A camera has to look level ahead from the steering unit of a riderless bicycle. It will sit on a plate whose top face is square to the steering axis, and that axis leans 20° back from upright. Measured back from the plate's front edge, two M4 threads lie at 22 mm, 13 mm to each side of the middle, and a gear cover begins at 33.5 mm. The camera weighs 25 g. Its body is 34 mm wide, 24 mm high and 16 mm deep, with a 14 mm lens barrel in the middle of its front and an M3 thread 13 mm to each side of the lens. It rides over gravel in the rain, and ten are built a year.

The plate isn't level, so the bracket has to take out its tilt. Foot and upright meet at 110° instead of 90°, which stands the upright vertical and points the lens at the horizon.

A 25 g camera needs little strength. One strip of 2 mm 5052-H32, 40 mm wide, is stiff enough and bends without cracking at an inside radius of 2 mm. It is laser cut, holes included, and folded once.

The upright is 33 mm high, with a 15 mm hole for the lens 20 mm up. The camera sits behind it, so the sheet shields the body from stones and spray that come from ahead. Rain still reaches its top and back, so the camera itself must be rainproof. The body's lower edge stays about 5 mm above the bend. Two 3.4 mm holes take its screws. The foot is 27 mm long and stops 3.5 mm short of the gear cover. Its 4.5 mm holes lie 19 mm behind the fold, where a key reaches the screws from above.

CAD program (FreeCAD, mm):

```python
"""Camera bracket.

The origin is the fold's outer corner, taken as sharp, 3 mm behind the plate's front edge.
X runs back along the plate's top face, and Z points up along the steering axis.
"""

import math
import FreeCAD as App
import Part
from FreeCAD import Vector

CLEAR = {3: 3.4, 4: 4.5, 5: 5.5, 6: 6.6, 8: 9.0}
HEAD_ANGLE = 70
LENS_HOLE = 15
CAMERA_FOOT = 27
CAMERA_UP = 33
CAMERA_EYE = 20
CAMERA_W = 40
CAMERA_HOLES = 26
BRACKET_T = 2


def sin(angle):
    return math.sin(math.radians(angle))


def cos(angle):
    return math.cos(math.radians(angle))


def polar(radius, angle, y=0):
    """A point in the XZ plane, or y along from it."""
    return Vector(radius * cos(angle), y, radius * sin(angle))


RAKE = 90 - HEAD_ANGLE
CAMERA_FOOT_HOLES = [(CAMERA_FOOT - 8, y) for y in (-13, 13)]


def bored(d, depth, start, direction):
    """A plain hole's cutter, 1 mm longer than the hole at each end."""
    return Part.makeCylinder(d / 2, depth + 2, start - direction, direction)


t, tip = BRACKET_T, polar(CAMERA_UP, 90 + RAKE)
back, heel = tip + polar(t, RAKE), t * math.tan(math.radians(HEAD_ANGLE / 2))

# Both radii of the fold share one centre
bend = Vector(2 * heel, 0, 2 * t)
middle = 225 + RAKE / 2
inner = [bend + polar(t, a) for a in (270, middle, 180 + RAKE)]
outer = [bend + polar(2 * t, a) for a in (180 + RAKE, middle, 270)]

side = Part.Wire([
    Part.LineSegment(Vector(CAMERA_FOOT, 0, 0), Vector(CAMERA_FOOT, 0, t)).toShape(),
    Part.LineSegment(Vector(CAMERA_FOOT, 0, t), inner[0]).toShape(),
    Part.Arc(*inner).toShape(),
    Part.LineSegment(inner[2], back).toShape(),
    Part.LineSegment(back, tip).toShape(),
    Part.LineSegment(tip, outer[0]).toShape(),
    Part.Arc(*outer).toShape(),
    Part.LineSegment(outer[2], Vector(CAMERA_FOOT, 0, 0)).toShape(),
])
bracket = Part.Face(side).extrude(Vector(0, CAMERA_W, 0))
bracket.translate(Vector(0, -CAMERA_W / 2, 0))

holes = [bored(CLEAR[4], t, Vector(x, y, t), Vector(0, 0, -1)) for x, y in CAMERA_FOOT_HOLES]
inward = polar(1, RAKE)
holes.append(bored(LENS_HOLE, t, polar(CAMERA_EYE, 90 + RAKE), inward))
for y in (-CAMERA_HOLES / 2, CAMERA_HOLES / 2):
    holes.append(bored(CLEAR[3], t, polar(CAMERA_EYE, 90 + RAKE, y), inward))

result = bracket.cut(holes)
Part.show(result)
```
